In the radiator of a 9 kW diesel generator set, this part fills the space between two flat brass coolant tubes and passes their heat to the fan's air; the outermost two lie between a tube and a steel side plate. The space is 8 mm wide from face to face, 50 mm deep in the direction of the air and 378 mm high between the end trays. The radiator is expected to shed about 9 kW, still to be tested, through 46 such spaces in dusty air at up to 40 °C, and at 400 sets a year that makes 18 400 parts.

Each space has to pass on 9000 / 46 = 196 W, and bare tube walls offer the air little surface. I fold a copper strip, 50 mm wide and 0.1 mm thick, to and fro between the tubes. It makes 94 walls at 4 mm pitch, with 94 × 8 × 50 × 2 = 75 000 mm² of surface.

Copper can be this thin because between two tubes the heat has only 4 mm to go. Each half wall carries 196 / 188 = 1.04 W, so the drop to the wall's middle is 1.04 × 0.004 / (2 × 390 × 0.000005) = 1.1 K. Copper also solders well to brass.

The folds are 8 mm high over all and lie flat on the tubes, which gives the solder an area to hold. The pitch leaves 3.9 mm between walls for air and dust. The fin ends 3 mm short of each tray.

The model, in CadQuery:

```python
"""Core fin. A copper strip folded to and fro between two tubes."""

import cadquery as cq

TUBE_W = 50
FIN_H = 8
FIN_PITCH = 4
FIN_T = 0.1
CORE_HALF_H = 189
FIN_WALLS = 2 * CORE_HALF_H // FIN_PITCH

one, other = [], []
for i in range(FIN_WALLS):
    z, s = (i - (FIN_WALLS - 1) / 2) * FIN_PITCH, (-1) ** i
    first, last = FIN_T * (i > 0), FIN_T * (i < FIN_WALLS - 1)
    low = [(-s * (FIN_H / 2 - first), z - FIN_T / 2), (s * FIN_H / 2, z - FIN_T / 2)]
    high = [(-s * FIN_H / 2, z + FIN_T / 2), (s * (FIN_H / 2 - last), z + FIN_T / 2)]
    one += low if s > 0 else high
    other += high if s > 0 else low

result = (
    cq.Workplane("YZ")
    .workplane(offset=-TUBE_W / 2)
    .polyline(one + other[::-1])
    .close()
    .extrude(TUBE_W)
)
```
